This plate closes the end of a brush head and ties brush, motor and beam together. Measure from the brush's axis along the arm, and outward from the beam's end. The beam, 25 x 40 mm, is centred at 88.5 mm and has four M5 threads at ±8 along and ±9 across, for screws 10 mm long with button heads 2.75 mm high. A 12 x 28 x 8 mm bearing sits on the brush's axis.

The gear motor comes from the beam's side at 130 mm, with an 8 mm shaft, a 25 x 2.5 mm boss and four M4 threads on a 32 mm circle, for button heads 2.2 mm high; it must slide 2 mm each way to tension a belt. Its pulley, 28 mm across, starts 11 mm out, and the belt 13 mm out. A bearing bridge stands on the outer face, with 4 mm dowels at 22 and 49 and M4 screws at 38 and 60.

A cover of 0.8 mm sheet, 175 x 48 mm outside and from -22 to 153 mm along, fits round the edges, with M4 screws at 47 and 79 in both long sides, 5 mm out. A blow brings 100 N; the belt pulls 270 N between the axes. 200 a year.

Bearing, motor and bridge must stay in line under the belt's pull, so one milled piece of 6061 holds them all. It is 172.8 x 46.4 mm and 10 mm thick, which takes the 8 mm bearing with a 2 mm lip behind it.

Past 105 mm I step the plate down to 6 mm. On the full thickness the motor's screw heads would stand 12.2 mm out and foul the pulley's flange at 11. The motor's holes are slots with 2 mm of travel each way, and a recess 2.8 mm deep gives its boss the same travel.

The beam's screws sit in 10 mm pockets with 2.5 mm floors. They can back out of the beam below the belt and stay captive there, so the plate comes off with its belt in place. The long edges are tapped M4 for the cover, only 6.3 mm deep, because pockets lie behind two of the four holes.

The model, in OpenSCAD:

```openscad
// Case plate.

$fn = 96;
eps = 0.01;

SIDES = [-1, 1];  // left, right
CLEAR_4 = 4.5;  // clearance holes
CLEAR_5 = 5.5;
BEARING_6001 = [12, 28, 8];  // bore, outside, wide
SLIP_6001 = BEARING_6001[1] + 0.02;  // bore that takes a bearing by hand, H7
ROLLER_LIP = 23;
BEAM_U = 88.5;
WEB_V = 9;  // the beam's threads lie so far to either side of its middle
PORTS = [for (a = SIDES, b = SIDES) [BEAM_U + a * 8, b * WEB_V]];
CASE_U = [-22, 153];
CASE_HALF = 24;
COVER_T = 0.8;
COVER_SCREWS = [47, 79];
PLATE_T = 10;
PLATE_THIN = 6;
PLATE_STEP = 105;
PORT_SEAT_D = 10;
PORT_FLOOR = 2.5;  // the beam's screws lie so deep that they back out under the belt, and stay captive there
KEEPERS = [for (s = SIDES) [0, s * 17.5]];  // screws whose washers hold the roller's bearing in
MOTOR_U = 130;
MOTOR_PCD = 32;
MOTOR_SLIDE = 2;
BOSS_ROOM = [27, 2.8];
MOTOR_TURN = 20;  // so a key passes the belt to each of the motor's screws
BRIDGE_DOWELS = [22, 49];
BRIDGE_SCREWS = [38, 60];

MOTOR_SCREWS = [for (k = [0:3])
    [MOTOR_U, 0] + MOTOR_PCD / 2 * [cos(MOTOR_TURN + 90 * k), sin(MOTOR_TURN + 90 * k)]];
PLATE_U = [CASE_U[0] + COVER_T + 0.3, CASE_U[1] - COVER_T - 0.3];
PLATE_HALF = CASE_HALF - COVER_T;
COVER_SCREW_Z = PLATE_T / 2;
COVER_THREAD = 6.3;

seat = SLIP_6001;
wide = BEARING_6001[2];

// A slot along x, its ends' centres so far apart.
module slot(separation, d) {
    hull()
        for (s = SIDES)
            translate([s * separation / 2, 0])
                circle(d = d);
}

module plate_outline() {
    difference() {
        translate([PLATE_U[0], -PLATE_HALF])
            offset(r = 3) offset(delta = -3)
                square([PLATE_U[1] - PLATE_U[0], 2 * PLATE_HALF]);
        for (p = MOTOR_SCREWS)  // the motor slides to tension the belt
            translate(p)
                slot(2 * MOTOR_SLIDE, CLEAR_4);
        translate([MOTOR_U, 0])
            slot(2 * MOTOR_SLIDE, 12);
        for (p = concat(KEEPERS, [for (u = concat(BRIDGE_SCREWS, BRIDGE_DOWELS)) [u, 0]]))
            translate(p)
                circle(r = 2);
    }
}

module port() {
    translate([0, 0, -eps])
        cylinder(d = CLEAR_5, h = PLATE_T + 2 * eps);
    translate([0, 0, PORT_FLOOR])
        cylinder(d = PORT_SEAT_D, h = PLATE_T - PORT_FLOOR + eps);
}

module bearing_seat() {
    rotate_extrude()
        polygon([
            [0, -eps],
            [(seat + 1) / 2 + eps, -eps],
            [seat / 2, 0.5],
            [seat / 2, wide],
            [ROLLER_LIP / 2, wide],
            [ROLLER_LIP / 2, PLATE_T + eps],
            [0, PLATE_T + eps]
        ]);
}

difference() {
    linear_extrude(PLATE_T)
        plate_outline();
    for (p = PORTS)
        translate(p)
            port();
    // room for the gearbox's boss
    translate([MOTOR_U, 0, -eps])
        linear_extrude(BOSS_ROOM[1] + eps)
            slot(2 * MOTOR_SLIDE, BOSS_ROOM[0]);
    translate([PLATE_STEP, -30, PLATE_THIN])
        cube([60, 60, PLATE_T]);
    bearing_seat();
    for (s = SIDES, u = COVER_SCREWS)
        translate([u, s * (PLATE_HALF - COVER_THREAD), COVER_SCREW_Z])
            rotate([-s * 90, 0, 0])
                cylinder(r = 2, h = COVER_THREAD + eps);
}
```
